Please design the lug that holds the foot of a pallet truck's lift ram. Two are used side by side with 32 mm between them, for a ram eye 23 mm wide plus shims. Take the pin's axis as datum. The pin is 19.95 mm in diameter and level. The lugs stand on an upright bulkhead whose face is 44 mm from the axis. Behind that plate run two level ribs, each 12 mm thick, centred 14 mm above and 69 mm below the axis. On the open side a moving wall comes within 40 mm.

The ram pushes down with up to 16.3 kN, half on each lug. The pin has a 6.6 mm cross hole at one lug's mid-thickness for an M6 retaining screw. A key reaches it only from below, 35 degrees off vertical, leaning away from the bulkhead. 200 lugs a year.

Each lug takes 8.2 kN at 44 mm from the plate, a moment of 359 N m. The bulkhead should feel that only where it has ribs, so the root runs from 21 mm above the axis to 76 below and covers both. At 12 mm thick and 97 mm high, the root sees only 19 MPa.

It is S355 plate, laser-cut. The bore is drilled to 20.25 mm in the loose lug. A jig bar through both lugs then holds them in line for welding, so nothing needs boring in the frame.

Around the pin the nose is 21 mm from the axis, which leaves 19 mm to the moving wall. Bearing pressure is 8,200 / (20 x 12) = 34 MPa. The lower edge has a 16 mm flat, square to the key's line and 22 mm from the axis. An M6 hole runs from it to the bore, so the screw's head seats flat and its end enters the pin.

The part in FreeCAD (millimetres):

```python
"""Ram foot lug."""

import math
import FreeCAD as App
import Part
from FreeCAD import Vector


def sin(a): return math.sin(math.radians(a))


def cos(a): return math.cos(math.radians(a))


def polar(r, a, about=(0, 0)): return (about[0] + r * cos(a), about[1] + r * sin(a))


def pair(v, about=0): return (about - v, about + v)


LEAD = 0.5
LUG_T = 12
LUG_BORE = 20.25  # drilled in the loose lugs, which are welded on a jig bar through each axis
KEEPER_D = 6
KEEPER_REACH = 22
RAM_KEEPER = -125
FRAME_X = 280
RAM_FOOT = (236, 280)
CORNER_R = 20


def lead_in(part, diameter):
    edges = [e for e in part.Edges
             if isinstance(e.Curve, Part.Circle) and e.isClosed()
             and abs(2 * e.Curve.Radius - diameter) < 0.01]
    return part.makeChamfer(LEAD, edges)


def keeper_flat(at, angle):
    """The ends of the flat on a lug's edge that its keeper screw seats on, anticlockwise."""
    return [polar(along, angle + 90, polar(KEEPER_REACH, angle, at)) for along in pair(8)]


def keeper_hole(at, angle=0):
    return Part.makeCylinder(KEEPER_D / 2, KEEPER_REACH, Vector(at[0], 0, at[1]),
                             Vector(cos(angle), 0, sin(angle)))


def point(p):
    return Vector(p[0], -LUG_T / 2, p[1])


wall = FRAME_X - RAM_FOOT[0]
centre = (-21 + CORNER_R, 21 - CORNER_R)
start = point((-21, centre[1]))
end = point((centre[0], 21))
corners = [(-21, -8), *keeper_flat((0, 0), RAM_KEEPER), (wall - 10, -76), (wall, -76), (wall, 21)]
sides = Part.makePolygon([start, *[point(p) for p in corners], end])
corner = Part.Arc(end, point(polar(CORNER_R, 135, centre)), start).toShape()
profile = Part.Face(Part.Wire(sides.Edges + [corner]))

part = profile.extrude(Vector(0, LUG_T, 0))
part = part.cut(Part.makeCylinder(LUG_BORE / 2, LUG_T + 2, Vector(0, -LUG_T / 2 - 1, 0), Vector(0, 1, 0)))
part = lead_in(part, LUG_BORE)
part = part.cut(keeper_hole((0, 0), RAM_KEEPER))

result = part
Part.show(result)
```
